Design the lower housing of the gear drive that turns a robot vacuum's left side brush. Datum: the brush's upright axis, with z from the floor.

Three gears turn inside, each 25.7 mm across: output at (0, 0), slow at (0.5, 15.5), fast at (−14, 10.2). The motor's pinion is at (−11, −7). They need z 22.5 to 34. A cover closes the housing at z 34 and holds the motor and the upper ends of two 2 mm gear pins. The pins reach down to z 20.9 (slow) and 22.9 (fast).

The output shaft, 7 mm, runs down through a flanged bronze bush, 7 x 9 x 6 with an 11 mm flange, and out through a 12.4 mm hole in the base at z 16.5 to 19.5. A 1 mm felt washer seals there, its top at z 16.5 before it is squeezed. Three posts for 2.9 mm screws end at z 32, at (20.5, 14), (−20.5, 28.5), (−7, −23.5).

Brush torque peaks at 0.08 N m. Hair and grit come from below. 50,000 a year.

Gears run quietly only if their centres hold, so one ABS moulding carries the output bush and the lower ends of both pins.

The tub follows the gear train's outline, 15.2 mm round each gear's centre with a 1.6 mm wall. That leaves about 0.7 mm beside the teeth. Everything inside opens upward, so bush, pins and gears drop in from above.

Under the output a 12 mm boss goes down through the base's hole to the felt washer, which it squeezes by 0.15 mm with the shaft in mid-play. But the shaft can drop 0.15 mm onto its bush; the felt then only touches the boss, and grit can pass. The boss must end 0.2 mm lower, at z 16.15 instead of 16.35, so that 0.2 mm of squeeze is left even then. The bush is pressed into it from inside, and its flange rests on the floor. The slow gear's pin reaches below the floor's inner face, so a small pad outside thickens the floor there.

A 2 mm flange at the top carries three ears on the base's posts. Their 3.2 mm holes let the same screws clamp cover and case together.

CAD program (FreeCAD, mm):

```python
"""Left brush case."""

import math
import FreeCAD as App
import Part
from FreeCAD import Vector

WALL = 2
THIN = 1.6
RIB_DRAFT = 0.75
CLEAR = 3.2
END_PLAY = 0.15
BUSH_FLANGE = 1
MODULE = 0.5
WHEEL_TEETH = 50
PINION_TEETH = 12
SWEEP_TEETH = 20
STAGE = MODULE * (WHEEL_TEETH + PINION_TEETH) / 2
FAST_L = 6.2
SLOW_L = 7.5
FAST_AT = 0.5
SLOW_AT = 3.5
GEAR_ROOM = 11.5
GEAR_PIN = 2
PIN_DEPTH = 0.9
MOTOR_D = 24.4
BRUSH_BUSH = (7, 9, 6, 11)
RECESS_Z = 16.5
BRUSH_TOP = 15.5
BRUSH_LID = 34
BRUSH_CASE_R = 15.2
BRUSH_BOSS = 12
BRUSH_BEARINGS = (88, 200, 280)  # from gear to gear, output first
BRUSH_SCREWS = ((20.5, 14), (-20.5, 28.5), (-7, -23.5))


def tan(angle):
    return math.tan(math.radians(angle))


def polar(radius, angle, centre=(0, 0)):
    return centre[0] + radius * math.cos(math.radians(angle)), centre[1] + radius * math.sin(math.radians(angle))


def bearing(start, end):
    return math.degrees(math.atan2(end[1] - start[1], end[0] - start[0]))


BRUSH_SLOW = polar(STAGE, BRUSH_BEARINGS[0])
BRUSH_FAST = polar(STAGE, BRUSH_BEARINGS[1], BRUSH_SLOW)
BRUSH_MOTOR = polar(MODULE * (WHEEL_TEETH + SWEEP_TEETH) / 2, BRUSH_BEARINGS[2], BRUSH_FAST)
BRUSH_FLOOR = BRUSH_LID - GEAR_ROOM


def hull(circles, z):
    """The outline of a belt laid anticlockwise round circles (centre, radius), at height z."""
    pairs = list(zip(circles, circles[1:] + circles[:1]))
    normals = [bearing(a, b) - math.degrees(math.acos((ra - rb) / math.dist(a, b))) for (a, ra), (b, rb) in pairs]
    edges = []
    for ((a, ra), (b, rb)), normal, following in zip(pairs, normals, normals[1:] + normals[:1]):
        sweep = (following - normal) % 360
        start = Vector(*polar(rb, normal, b), z)
        middle = Vector(*polar(rb, normal + sweep / 2, b), z)
        end = Vector(*polar(rb, normal + sweep, b), z)
        edges.append(Part.LineSegment(Vector(*polar(ra, normal, a), z), start).toShape())
        edges.append(Part.Arc(start, middle, end).toShape())
    return Part.Wire(edges)


def bar(start, end, width, z):
    return hull([(start, width / 2), (end, width / 2)], z)


def frustum(point, r1, z1, r2, z2):
    """An upright cone from radius r1 at z1 to radius r2 at z2."""
    return Part.makeCone(r1, r2, abs(z2 - z1), Vector(*point, z1), Vector(0, 0, math.copysign(1, z2 - z1)))


def boss(point, diameter, root, top, draft=RIB_DRAFT):
    """A round boss that has its diameter at the top and thickens toward the root."""
    return frustum(point, diameter / 2 + abs(top - root) * tan(draft), root, diameter / 2, top)


def hole(point, diameter, mouth, end, lead=0.0):
    """A straight hole down from its mouth, with a lead-in chamfer there."""
    shank = Part.makeCylinder(diameter / 2, mouth - lead - end, Vector(*point, end))
    if not lead:
        return shank
    return shank.fuse(frustum(point, diameter / 2 + lead, mouth, diameter / 2, mouth - lead))


def cored(point, diameter, mouth, end, lead=0.3):
    """A deep hole, which narrows down from the mouth so that its pin draws."""
    far = diameter / 2 - (mouth - end - lead) * tan(RIB_DRAFT)
    entry = frustum(point, diameter / 2 + lead, mouth, diameter / 2, mouth - lead)
    return entry.fuse(frustum(point, diameter / 2, mouth - lead, far, end))


ORIGIN = (0, 0)


def brush_case_outline(inset, z):
    radius = BRUSH_CASE_R - inset
    return hull([((0, 0), radius), (BRUSH_SLOW, radius), (BRUSH_FAST, radius),
                 (BRUSH_MOTOR, MOTOR_D / 2 + 0.8 - inset)], z)


def brush_case_block(inset, start, end):
    """The case outline drawn from start to end, narrowing by the draft on the way."""
    far = inset + abs(end - start) * tan(RIB_DRAFT)
    return Part.makeLoft([brush_case_outline(inset, start), brush_case_outline(far, end)], True, True)


def brush_flange(start, end):
    outlines = [brush_case_outline(0, start)]
    for point in BRUSH_SCREWS:
        inner = polar(6, bearing(point, (BRUSH_FAST[0] / 2, BRUSH_FAST[1] / 3)), point)
        outlines.append(bar(point, inner, 7.4, start))
    solids = [Part.Face(wire).extrude(Vector(0, 0, end - start)) for wire in outlines]
    return solids[0].multiFuse(solids[1:]).removeSplitter()


def make_left_brush_case():
    low, fast_end, slow_end = BRUSH_FLOOR - THIN, BRUSH_LID - FAST_AT - FAST_L - END_PLAY, BRUSH_LID - SLOW_AT - SLOW_L - END_PLAY
    pin_top = BRUSH_LID + PIN_DEPTH

    part = brush_case_block(0.05, BRUSH_LID - WALL, low)
    part = part.fuse(brush_flange(BRUSH_LID - WALL, BRUSH_LID)).removeSplitter()
    part = part.cut(brush_case_block(THIN, BRUSH_LID, BRUSH_FLOOR))

    part = part.multiFuse([
        boss(ORIGIN, BRUSH_BOSS, low, RECESS_Z - 0.15),  # it bears on the felt washer
        boss(BRUSH_FAST, 4.6, BRUSH_FLOOR, fast_end),
        boss(BRUSH_SLOW, 4.6, BRUSH_FLOOR, slow_end),
        boss(BRUSH_SLOW, 4.4, low, low - 1),
    ]).removeSplitter()

    cutters = [
        cored(ORIGIN, BRUSH_BUSH[1] + 0.03, BRUSH_FLOOR, BRUSH_FLOOR + BUSH_FLANGE - BRUSH_BUSH[2] - 0.1),
        hole(ORIGIN, BRUSH_BUSH[0] + 0.4, low, BRUSH_TOP),
        hole(BRUSH_FAST, GEAR_PIN, fast_end, pin_top - 12.1, 0.2),
        hole(BRUSH_SLOW, GEAR_PIN, slow_end, pin_top - 14.1, 0.2),
    ]
    cutters += [hole(point, CLEAR, BRUSH_LID, BRUSH_LID - WALL) for point in BRUSH_SCREWS]
    for cutter in cutters:
        part = part.cut(cutter)
    return part.removeSplitter()


result = make_left_brush_case()
Part.show(result)
```
